Needed: 8,000 covers a year for the two side ports of a serving robot, one over its charging socket and one over its power button. Staff open them by hand, without tools, and put them back.

The port is a rigid oval pocket, measured from its floor:

- 93.5 x 47.5 mm at the floor, with corners of 16.8 mm radius, opening by 1 degree on each side, and rounded by 1 mm where wall and floor meet;
- its rim, nearly 6 mm wide and 3 mm proud of the robot's flank, follows that flank, which curves with a radius of about 330 mm along the robot and leans in by 1.2 degrees toward the top; the rim's surface lies 17.8 mm up over the pocket's middle, and about 14 mm up at its two ends;
- a notch 33 mm wide in the lower rim, its bottom 16.9 mm up, gives room for a finger grip;
- the socket in the middle is 19 mm across and stands 7 mm high; 28 mm to each side of it, along the robot, lies a screw head 10 mm across and 3 mm high.

The cover must stay in while the robot shakes over floor joints, keep out splashes from wiping, and lie no higher than the rim, but for the grip.

A cover that holds without a latch has to be elastic, so it is a plug of TPE, injection moulded in one shot.

The plug is 93.3 x 47.3 mm at the foot, 0.1 mm clear of the pocket on each side, so it starts easily. From 2 mm above the foot a small lip flares out over 3 mm and presses against the pocket's wall by 0.3 mm all round. That grip holds the cover and stops splashes.

The back is hollow. The outer skin is 2 mm thick, and the side walls grow from 1.7 mm at the foot to 2.2 mm at the skin, thin enough to flex as the lip enters. The hollow leaves nearly 8 mm over the socket.

The outer face follows the flank and lies 1 mm below the rim, so cloths pass over it. A tab 32 mm wide and 22 mm high lies in the rim's notch and stands about 2 mm above the rim. No fingertip would get behind a tab 12 mm high: its underside would lie only 0.5 mm off the notch's bottom, and it would end nearly 1 mm short of the rim's outer edge. So the tab reaches 10 mm further down: 9 mm of it hang free below the rim, 2 mm off the flank, where a fingernail gets under the soft tab and bends it out for finger and thumb to pull. Its outer edge is rounded by 1.5 mm.

CAD program (build123d, mm):

```python
"""Port cover. z = 0 lies 2.5 mm under the pocket's floor; z points out of the port, y up the robot."""

import math
from build123d import *

DRAFT = 1.2
SLOPE = math.tan(math.radians(DRAFT))
PORT_L = 106
PORT_H = 60
PORT_R = 23
PORT_FLOOR = 172
PORT_TAB = (32, 22, 4)
PORT_TAB_HANG = 9  # how far the tab reaches below the bezel, so that a finger can lift it
PORT_COVER_RISE = 2
PORT_CORNER_R = 1
SEAT_T = 2.5


def facing(at, way, x_dir=None):
    """A plane through a point, with its normal along way."""
    return Plane(at, x_dir=x_dir or ((1, 0, 0) if abs(way[0]) < 1e-9 else (0, 1, 0)), z_dir=way)


def up(x, y, z):
    return facing((x, y, z), (0, 0, 1))


def pad(plane, width, height, radius, length, draft=2):
    """A rounded rectangle on the plane, growing by the draft along its normal."""
    grow = max(length * math.tan(math.radians(draft)), 0)
    with BuildPart() as part:
        with BuildSketch(Plane(plane.offset(length).origin, plane.x_dir, -plane.z_dir) if grow else plane):
            RectangleRounded(width + 2 * grow, height + 2 * grow, radius + grow)
        extrude(amount=length, taper=abs(draft))
    return part.part


def port_skin(rise):
    """The side of the robot at a port, raised by rise, in the port's coordinates."""
    radius, out = 330, 189.3 - PORT_FLOOR + rise
    return Solid.make_cylinder(radius + rise, 120, Plane((0, -60, out + 60 * SLOPE - radius - rise), (0, -SLOPE, -1), (0, 1, -SLOPE)))


def port_tab():
    """The cover's finger tab, which lies in a notch of the bezel's lower rim and hangs free below it."""
    with BuildPart() as tab:
        add(pad(up(0, PORT_TAB[1] / 2 - PORT_TAB_HANG - PORT_H / 2, 17), *PORT_TAB, 5.5, -4))
        fillet(tab.edges().group_by(Axis.Z)[-1], 1.5)
        add(port_skin(PORT_COVER_RISE), mode=Mode.SUBTRACT)
    return tab.part


plug = (PORT_L - 12.7, PORT_H - 12.7, PORT_R - 6.3)
with BuildPart() as cover:
    add(pad(Plane.XY.offset(SEAT_T), *plug, 25, 1))
    fillet(cover.edges().group_by(Axis.Z)[0], PORT_CORNER_R)
    add(port_skin(PORT_COVER_RISE), mode=Mode.INTERSECT)
    add(pad(Plane.XY.offset(SEAT_T + 2), *plug, 3, 9))  # a lip that grips the bezel by 0.3
    with BuildPart(mode=Mode.SUBTRACT):  # hollow behind
        add(pad(Plane.XY, PORT_L - 16, PORT_H - 16, PORT_R - 8, 24, -1))
        add(port_skin(PORT_COVER_RISE - 2), mode=Mode.INTERSECT)
    add(port_tab())

result = cover.part
```
